The hardest-worked pinion in our servo drives the output wheel and turns with a larger wheel beside it. Both run on a fixed, hardened pin of 2.01 mm, greased.

Heights are from the underside of the output wheel. That wheel has 33 teeth, module 0.5, 20 degrees, shift −0.4, 17.0 mm over the tips and 4.4 mm wide; its axis is 11.0 mm away. The companion wheel lies between 4.7 and 7.1 mm, and is to drive the pinion through a press fit in its middle; a hole of up to 6.2 mm can be broached there. A brass thrust face stands at 7.4 mm. The gear below on the same pin ends at −0.2 mm.

The pin already stands in the case when this gear is lowered over it. At stall the teeth carry 238 N, both ways. Ratio to the output: 3 to 1. Yearly need: 50,000.

Three to one against 33 teeth gives 11. So few teeth would be undercut; a shift of at least 0.36 avoids that, and +0.4 also matches the wheel's −0.4 at 11.0 mm centres.

The load is 238 / (4.4 × 0.5) = 108 MPa at the roots before the tooth-form factor, and about 1,600 MPa on the flanks. Unhardened steel would not bear the second, so the pinion is hobbed from 16MnCr5 and case-hardened. Its 2.03 mm bore is reamed first and leaves 0.02 mm of play on the pin. Between bore and tooth roots 1.3 mm of steel remains.

The same teeth also take the drive from the companion wheel. Over the last 2.6 mm they are turned down to 6.23 mm and pressed into a toothed hole in it, which saves a key and a second cut. The step stops the wheel at the right height. The end stands 0.2 mm proud of the wheel, so the pinion takes the thrust. The full teeth are 4.85 mm long and overlap the output wheel at both faces. A 0.3 mm chamfer at the bore's toothed end finds the pin.

CAD program (build123d, mm):

```python
"""Third pinion, drawn upside down: z = 0 is its upper end, 7.3 mm above the output wheel's underside, and z runs down from there.

In WHEEL_3_Z and PINION_3_Z, which count upward, that underside lies at 28.8.
"""

import math
from collections import namedtuple
from build123d import *

LEAD_IN = 0.3
Gear = namedtuple("Gear", "module teeth shift tip angle", defaults=[20])
PINION_3 = Gear(0.5, 11, 0.4, 6.85)
BACKLASH = 0.02  # off each gear's teeth
GEAR_BORE = 2.03
PRESS = 0.03  # on the diameter, metal in metal
EDGE, BORE_LEAD = 0.1, 0.2
WHEEL_3_Z, PINION_3_Z = (33.5, 35.9), (28.65, 36.1)
SOCKET_3 = (5.2, 6.2)


def span(faces):
    return faces[1] - faces[0]


def polar(r, angle):
    return (r * math.cos(angle), r * math.sin(angle))


def half_tooth(gear, r):
    """Half the angle that an involute tooth takes up at radius r."""
    pressure, pitch_d = math.radians(gear.angle), gear.module * gear.teeth
    thickness = gear.module * (math.pi / 2 + 2 * gear.shift * math.tan(pressure)) - BACKLASH
    roll = math.acos(min(1.0, pitch_d / 2 * math.cos(pressure) / r))
    return thickness / pitch_d + math.tan(pressure) - pressure - math.tan(roll) + roll


def root_d(gear):
    return gear.module * (gear.teeth - 2.5 + 2 * gear.shift)


def gear_sketch(gear):
    """The gear's outline, with a tooth on +x and rounded roots."""
    root, tip, pitch = root_d(gear) / 2, gear.tip / 2, 2 * math.pi / gear.teeth
    clear = root + 0.2 * gear.module
    foot = max(clear, gear.module * gear.teeth / 2 * math.cos(math.radians(gear.angle)))
    flank = [(r, half_tooth(gear, r)) for r in (foot, (foot + tip) / 2, tip)]
    wide = flank[0][1]
    with BuildSketch(mode=Mode.PRIVATE) as outline:
        with BuildLine():
            for a in (k * pitch for k in range(gear.teeth)):
                for side in (-1, 1):
                    ThreePointArc(*[polar(r, a + side * half) for r, half in flank])
                    if foot > clear:
                        Line(polar(clear, a + side * wide), polar(foot, a + side * wide))
                ThreePointArc(*[polar(tip, a + side * flank[-1][1]) for side in (-1, 0, 1)])
                ThreePointArc(polar(clear, a + wide), polar(root, a + pitch / 2), polar(clear, a + pitch - wide))
        make_face()
    return outline.sketch


def turned(profile):
    """The half section of a round piece, from its (diameter, z) corners."""
    with BuildSketch(Plane.XZ, mode=Mode.PRIVATE) as section:
        Polygon(*[(d / 2, z) for d, z in profile], align=None)
    return section.sketch


def pinion_profile(gear, length, socket=None, stub=0.0):
    """A pinion's blank as (diameter, z); the stub that is pressed into its wheel starts at z = 0, with a lead-in."""
    if socket:
        d = socket[1] + PRESS
        start = [(d - 2 * BORE_LEAD, 0), (d, LEAD_IN), (d, stub), (gear.tip, stub)]
    else:
        start = [(gear.tip - 2 * EDGE, 0), (gear.tip, EDGE)]
    return [*start, (gear.tip, length - EDGE), (gear.tip - 2 * EDGE, length)]


PINION_3_BLANK = pinion_profile(PINION_3, span(PINION_3_Z), SOCKET_3, PINION_3_Z[1] - WHEEL_3_Z[0])
gear = PINION_3
blank = PINION_3_BLANK
bore = GEAR_BORE
lead = LEAD_IN

start, end = blank[0][1], blank[-1][1]
mouth = [(bore + 2 * lead, end), (bore, end - lead)] if lead else [(bore, end)]
with BuildPart() as part:
    revolve(turned([(bore, start), *blank, *mouth]), Axis.Z)
    extrude(gear_sketch(gear), end, both=True, mode=Mode.INTERSECT)

result = part.part
```
